- Rotor shaft of a 200 W servo motor, up to 5000 rpm, reversing. Datum: mounting face; stations count positive to the rear.
- Customer's hub: 14 h6 from the tip at −30, 5 mm key 14 long, M5 screw in the tip.
- Lip seal for a 15 mm shaft, −2.5 to 0.5; the front bearing must pass over its track.
- Front bearing 15 × 35 × 11 at 2 to 13, inner ring 21.4 outside, with a 1 mm circlip in front.
- Magnet arcs, inner radius 9.35, bonded with 0.1 adhesive, 21 to 50.
- Rear bearing 8 × 22 × 7 at 55.5 to 62.5, inner ring 12.5 outside.
- Encoder hub, bore 6.5, beyond 64.5; an M3 × 10 screw draws it onto a shim at 71.5.
- Loads: 245 N across at −25, 74 N along, 1.91 N m.
- 50,000 needed yearly.

Every seat is round and on one axis, so the shaft is turned from C45 bar, and the fits are ground between the 60° centres in its ends.

Diameters fall away from the 21 mm collar at station 19.5 to 21, which stops the magnets. The 18.5 mm neck is the front bearing's shoulder and the 11.5 mm neck the rear one's; both stay under the inner rings' outside. The seal's land is 14.9 mm, so the 15 mm bearing slides over it without scoring it. Narrow reliefs beside the bearing shoulders give the grinding wheel room.

The side load bends the shaft most at the front bearing's middle, by 245 × 32.5 = 7960 N mm. Even on the 14.3 mm root of the circlip groove that would be 28 MPa, low for C45.

The keyway is 3 mm deep, 4.97 wide and open at the tip. Peak torque puts 273 N on the key, about 10 MPa on its flank. The encoder's stub is 6.48 mm, a sliding fit.

The model, in FreeCAD:

```python
"""Shaft."""

from math import radians, tan
import FreeCAD as App
import Part
from FreeCAD import Vector

LEAD_IN = 0.4
PITCH = {2: 0.4, 2.5: 0.45, 3: 0.5, 5: 0.8}
FRONT_BEARING, REAR_BEARING = (15, 35, 11, 21.4), (8, 22, 7, 12.5)
FRONT_BEARING_AT, REAR_BEARING_AT = 2, 55.5
JOURNAL_FIT = 0.004
CLIP_ROOT = 14.3
CLIP_GROOVE = 1.1
CLIP_MARGIN = 1.1
PLATE_AT = FRONT_BEARING_AT + FRONT_BEARING[2]
LAND_D = 14.9  # the seal's 15 h11, under the bearing's bore, so that the bearing passes without scoring it
SHAFT_D, SHAFT_OUT, COLLAR_AT, LINE_AT, LINE_W, LINE_DEPTH = 13.995, 30, -5, -10, 0.5, 0.1
KEY = 5
KEY_L = 14
KEYWAY_W = 4.97
KEYWAY_DEPTH = 3
END_TAP = 8
FRONT_NECK_D, STOP_D, STOP_W, CORE_D, REAR_NECK_D = 18.5, 21, 1.5, 18.5, 11.5
STUB_D, STUB_PLAY, STUB_AT, SHAFT_END, STUB_TAP = 6.5, 0.02, 63, 71.5, 6.5  # ground with the journals; it centres the encoder's hub
RELIEF_W, RELIEF_DEPTH = 1.1, 0.2
SHEET, SHEETS, STACK_AT = 0.5, 58, 21
STACK = SHEET * SHEETS
STACK_END = STACK_AT + STACK


def slope(length, angle):
    return length * tan(radians(angle))


def section(*points):
    """Half of a round piece's section, from (radius, z) corners."""
    corners = [Vector(r, 0, z) for r, z in points]
    return Part.Face(Part.makePolygon(corners + corners[:1]))


def turned(*points):
    """The round piece about Z with that section."""
    return section(*points).revolve(Vector(0, 0, 0), Vector(0, 0, 1), 360)


def tap_drill_depth(d, depth):
    return depth + 2 * PITCH[d]


def tapped(end, d, depth):
    """Blind tapped hole into the end: the thread, the tap drill under it and the drill's point."""
    core, deep = (d - PITCH[d]) / 2, tap_drill_depth(d, depth)
    hole = turned((0, 0), (d / 2, 0), (d / 2, -depth), (core, -depth), (core, -deep), (0, -deep - slope(core, 31)))
    return hole.transformed(end.toMatrix())


FRONT_JOURNAL, REAR_JOURNAL = (FRONT_BEARING[0] + JOURNAL_FIT) / 2, (REAR_BEARING[0] + JOURNAL_FIT) / 2
JOURNAL_AT, STUB_R = FRONT_BEARING_AT - CLIP_GROOVE - CLIP_MARGIN, (STUB_D - STUB_PLAY) / 2


def shaft_outline():
    """(radius, station) from the tip to the encoder end, without its grooves."""
    tip, land, core = SHAFT_D / 2, LAND_D / 2, CORE_D / 2
    return [(tip - 0.5, -SHAFT_OUT), (tip, 0.5 - SHAFT_OUT), (tip, COLLAR_AT - 0.5), (land, COLLAR_AT + 0.5), (land, JOURNAL_AT - 0.2), (FRONT_JOURNAL, JOURNAL_AT),
            (FRONT_JOURNAL, PLATE_AT), (FRONT_NECK_D / 2, PLATE_AT), (FRONT_NECK_D / 2, STACK_AT - STOP_W), (STOP_D / 2, STACK_AT - STOP_W), (STOP_D / 2, STACK_AT),
            (core, STACK_AT), (core, STACK_END - LEAD_IN), (core - LEAD_IN, STACK_END), (REAR_NECK_D / 2, STACK_END), (REAR_NECK_D / 2, REAR_BEARING_AT),
            (REAR_JOURNAL, REAR_BEARING_AT), (REAR_JOURNAL, STUB_AT - LEAD_IN), (REAR_JOURNAL - LEAD_IN, STUB_AT), (STUB_R, STUB_AT), (STUB_R, SHAFT_END - 0.3),
            (STUB_R - 0.3, SHAFT_END)]


SHAFT_GROOVES = [(LINE_AT - LINE_W, LINE_W, SHAFT_D / 2 - LINE_DEPTH), (PLATE_AT - RELIEF_W, RELIEF_W, FRONT_BEARING[0] / 2 - RELIEF_DEPTH),
                 (REAR_BEARING_AT, RELIEF_W, REAR_BEARING[0] / 2 - RELIEF_DEPTH), (FRONT_BEARING_AT - CLIP_GROOVE, CLIP_GROOVE, CLIP_ROOT / 2),
                 (STUB_AT, RELIEF_W, STUB_R - RELIEF_DEPTH)]  # station, width, radius at the root
CENTRES = {5: 6.2, 3: 3.8}  # 60 degree centres at the mouths of the end threads


def keyway():
    """The key's slot, open at the tip and round at its inner end."""
    floor, side, inner = SHAFT_D / 2 - KEYWAY_DEPTH, KEYWAY_W / 2, KEY_L - SHAFT_OUT
    outer = -SHAFT_OUT - KEY_L
    start, end = Vector(floor, -side, inner), Vector(floor, side, inner)
    sides = Part.makePolygon([start, Vector(floor, -side, outer), Vector(floor, side, outer), end])
    arc = Part.Arc(end, Vector(floor, 0, inner + side), start).toShape()
    return Part.Face(Part.Wire(sides.Edges + [arc])).extrude(Vector(KEY, 0, 0))


shaft = turned((0, -SHAFT_OUT), *shaft_outline(), (0, SHAFT_END))
for at, width, root in SHAFT_GROOVES:
    shaft = shaft.cut(turned((root, at), (root + 1, at), (root + 1, at + width), (root, at + width)))
shaft = shaft.cut(keyway())

tip_end = App.Placement(Vector(0, 0, -SHAFT_OUT), App.Rotation(Vector(1, 0, 0), 180))
encoder_end = App.Placement(Vector(0, 0, SHAFT_END), App.Rotation())
for end, d, depth in ((tip_end, 5, END_TAP), (encoder_end, 3, STUB_TAP)):
    shaft = shaft.cut(tapped(end, d, depth))
    deep = slope(CENTRES[d] / 2, 60)
    centre = Part.makeCone(0, CENTRES[d] / 2, deep, Vector(0, 0, -deep))
    shaft = shaft.cut(centre.transformed(end.toMatrix()))

result = shaft.removeSplitter()
Part.show(result)
```
